A drone's arm folds sideways by 130° about an upright 5 mm coiled spring pin, 28 mm long and tight in both halves, and this is the half of the joint on the hub side. From the face where both halves butt, on the arm's axis: the pin lies in that face, 17 mm to the side; the other half brings a 12 mm wide tongue round the pin; the carbon tube, 40 mm outside, ends 15 mm behind and has a 3.1 mm hole on top 28 mm behind; a hand-turned locking sleeve with an internal Tr 52 × 3 thread reaches 21 mm behind, where its mouth is bored 53.5 mm and must be kept from creeping loose. The rotor lifts with 150 N, 363 mm beyond the face; a 12 mm bundle of wires passes through, wet spray is about, and 1,200 are made a year.

Bore, thread and butting face must share one axis, so this is a turned part: 6061-T6, milled afterwards for fork and lug. Hard anodising insulates it from the carbon.

The tube enters a 40.1 mm bore 42 mm deep. A lug with a sawn slit and two M3 screws pinches it, and a threaded hole on top takes a screw that stands in the tube's hole and keeps the pin upright. At that hole the 1.95 mm wall sees 59 N m / 2,590 mm³ = 23 MPa, and about three times as much at the hole's edge.

The thread covers the first 10.5 mm. Behind it a collar carries a groove for a 50 × 2 mm O-ring, which drags in the sleeve's mouth.

The fork's slot is 12.2 mm wide. Its cheeks grip the pin over 7.9 mm each, more together than the tongue, so the tongue is what turns. The slot is relieved to 10.7 mm behind the face, and that edge stops the fold at 130°. A chamfered 30 mm window, set 4 mm off the arm's axis on the side away from the pin, passes the wires.

The part in CadQuery (millimetres):

```python
"""Inner hinge. The fork of the fold, with the sleeve's thread. The butting face lies on z = 0, with the hub toward -z. The pin lies along x, with -x up, and the arm folds toward +y."""

import math
import cadquery as cq

FOLD_ANGLE = 130
TUBE_D = 40
SEAT_PLAY = 0.1  # of the tubes in their sockets, before these are pinched or bonded
DOWEL_SCREW_L = 4
CLEAR = {3: 3.4, 4: 4.5, 5: 5.5}
SPOT_D = 6.35
SLIT_W, SLIT_SAW_D, SLIT_OFF = 1, 32, 4.5  # the saw's arbor passes this far from a lug
MILL_R = 3.3  # inside corners of milled outlines
SOCKET_R = 22
TUBE_STOP = 15
INNER_L = 57
LAND_R = 24.2
PIN_D = 5
PIN_L = 28
PIN_Y = 17
KNUCKLE_R = 5
TONGUE_W, TONGUE_PLAY, RELIEF_Y = 12, 0.2, 6  # the fork has the longer grip on the pin, so that the tongue turns on it
RELIEF_L = round(KNUCKLE_R / math.tan(math.radians(90 - FOLD_ANGLE / 2)), 1)  # its edge, 10.7 from the pin, is the folded stop
WINDOW_D, WINDOW_Y, WINDOW_EDGE = 30, -4, 1
THREAD_D, THREAD_PITCH, THREAD_FROM, THREAD_LEAD = 52, 3, -10.5, 1.5  # Tr 52 x 3
THREAD_DEPTH = 1.75
THREAD_ROOT_W = 1.1
THREAD_ANGLE = 30
RING_D = 50
RING_Z = -18
RING_GROOVE_W = 2.65
RING_COLLAR, RING_COLLAR_R = (-20.5, -15.5), 26.5
LUG_W, LUG_Y, LUG_L, LUG_SEAT_Y, LUG_SCREW_Y, LUG_SCREW_ZS, LUG_SLIT_Z = 10, 29.5, 22, 22.3, 25.5, (-52.5, -39.5), -40
INNER_DOWEL_Z = -28


def turned(profile):
    """A body of revolution about z from (r, z) corners."""
    return cq.Workplane("XZ").polyline(profile).close().revolve(360, (0, 0, 0), (0, 1, 0))


def holes(x, places, d, depth):
    """Cutters for holes along +x from x, at (y, z) places."""
    return cq.Workplane("YZ", origin=(x, 0, 0)).pushPoints(places).circle(d / 2).extrude(depth)


def saw_slit(y, start, end):
    """The slit that a slitting saw leaves when its centre runs from z = start to end."""
    return (
        cq.Workplane("YZ")
        .center(y, (start + end) / 2)
        .slot2D(end - start + SLIT_SAW_D, SLIT_SAW_D, 90)
        .extrude(SLIT_W / 2, both=True)
    )


def lugged_ring(r, lug_w, lug_y, length, blend=MILL_R):
    """A disc with a lug toward +y for a pinch screw."""
    return (
        cq.Workplane("XY")
        .circle(r)
        .extrude(length)
        .union(cq.Workplane("XY").box(lug_w, lug_y, length, centered=(True, False, False)))
        .edges("|Z").edges(">>Y[-2]").fillet(blend)
        .edges("|Z").edges(">Y").fillet(1)
    )


BORE_R, SOCKET_LEAD = (TUBE_D + SEAT_PLAY) / 2, 0.5
INNER_OUTSIDE = [
    (SOCKET_R, RING_COLLAR[0]), (RING_COLLAR_R, RING_COLLAR[0]),
    (RING_COLLAR_R, RING_Z - RING_GROOVE_W / 2), (RING_D / 2, RING_Z - RING_GROOVE_W / 2),
    (RING_D / 2, RING_Z + RING_GROOVE_W / 2), (RING_COLLAR_R, RING_Z + RING_GROOVE_W / 2),
    (RING_COLLAR_R, RING_COLLAR[1] - SOCKET_LEAD), (RING_COLLAR_R - SOCKET_LEAD, RING_COLLAR[1]),
    (SOCKET_R, RING_COLLAR[1]), (SOCKET_R, THREAD_FROM), (THREAD_D / 2, THREAD_FROM), (THREAD_D / 2, -THREAD_LEAD), (THREAD_D / 2 - THREAD_LEAD, 0),
]


def knuckle():
    """The round-topped rib that carries the pin, standing out of a butting face."""
    return (
        cq.Workplane("YZ")
        .center(PIN_Y, 0)
        .circle(KNUCKLE_R)
        .extrude(LAND_R, both=True)
        .intersect(cq.Workplane("XY").circle(LAND_R).extrude(2 * KNUCKLE_R))
    )


def thread_groove(root_r, crest_r, start, end):
    """The turns of a right-handed trapezoidal groove, whose middle passes the x axis at z = start."""
    half, flare = THREAD_ROOT_W / 2, abs(crest_r - root_r) * math.tan(math.radians(THREAD_ANGLE / 2))
    turn = (
        cq.Workplane("XZ")
        .polyline([(root_r, -half), (crest_r, -half - flare), (crest_r, half + flare), (root_r, half)])
        .close()
        .sweep(cq.Wire.makeHelix(THREAD_PITCH, THREAD_PITCH, root_r), isFrenet=True, transition="transformed")
    )
    return [turn.translate((0, 0, start + n * THREAD_PITCH)) for n in range(math.ceil((end - start) / THREAD_PITCH))]


THREAD_START = THREAD_FROM - THREAD_PITCH / 2

fork = turned([(0, -TUBE_STOP), (BORE_R, -TUBE_STOP), (BORE_R, SOCKET_LEAD - INNER_L), (BORE_R + SOCKET_LEAD, -INNER_L), (SOCKET_R, -INNER_L), *INNER_OUTSIDE, (0, 0)])
for turn in thread_groove(THREAD_D / 2 - THREAD_DEPTH, THREAD_D / 2 + 0.2, THREAD_START, 1):
    fork = fork.cut(turn)

lug = (
    lugged_ring(SOCKET_R, LUG_W, LUG_Y, LUG_L)
    .cut(cq.Workplane("XY").circle(SOCKET_R - 1).extrude(LUG_L))
    .translate((0, 0, -INNER_L))
)
fork = fork.union(lug).union(knuckle())

# the relief behind the knuckle, and the gap for the tongue
for width, y in [(2 * LAND_R, PIN_Y + KNUCKLE_R), (TONGUE_W + TONGUE_PLAY, RELIEF_Y)]:
    fork = fork.cut(
        cq.Workplane("XY", origin=(0, y, -RELIEF_L))
        .box(width, LAND_R, KNUCKLE_R + RELIEF_L, centered=(True, False, False))
    )

wire_window = turned([
    (0, 0), (WINDOW_D / 2 + WINDOW_EDGE, 0), (WINDOW_D / 2, -WINDOW_EDGE),
    (WINDOW_D / 2, -TUBE_STOP), (0, -TUBE_STOP),
]).translate((0, WINDOW_Y, 0))
fork = (
    fork.cut(wire_window)
    .cut(holes(-LAND_R, [(PIN_Y, 0)], PIN_D, 2 * LAND_R))
    .cut(holes(-LAND_R, [(PIN_Y, 0)], SPOT_D, LAND_R - PIN_L / 2))
    .cut(holes(-SOCKET_R, [(0, INNER_DOWEL_Z)], 3, DOWEL_SCREW_L))
)

# the seat, the screw holes and the slit of the socket's lug
lug_screws = [(LUG_SCREW_Y, z) for z in LUG_SCREW_ZS]
lug_seat = (
    cq.Workplane("XY", origin=(-1.5 * LUG_W, LUG_SEAT_Y, -INNER_L))
    .box(LUG_W, LUG_W, LUG_L, centered=False)
)
fork = (
    fork.cut(lug_seat)
    .cut(holes(-LUG_W / 2, lug_screws, 3, LUG_W + 2))
    .cut(holes(-LUG_W / 2, lug_screws, CLEAR[3], LUG_W / 2))
    .cut(saw_slit(LUG_Y + SLIT_OFF, -INNER_L - SLIT_SAW_D / 2 - 2, LUG_SLIT_Z))
)

result = fork
```
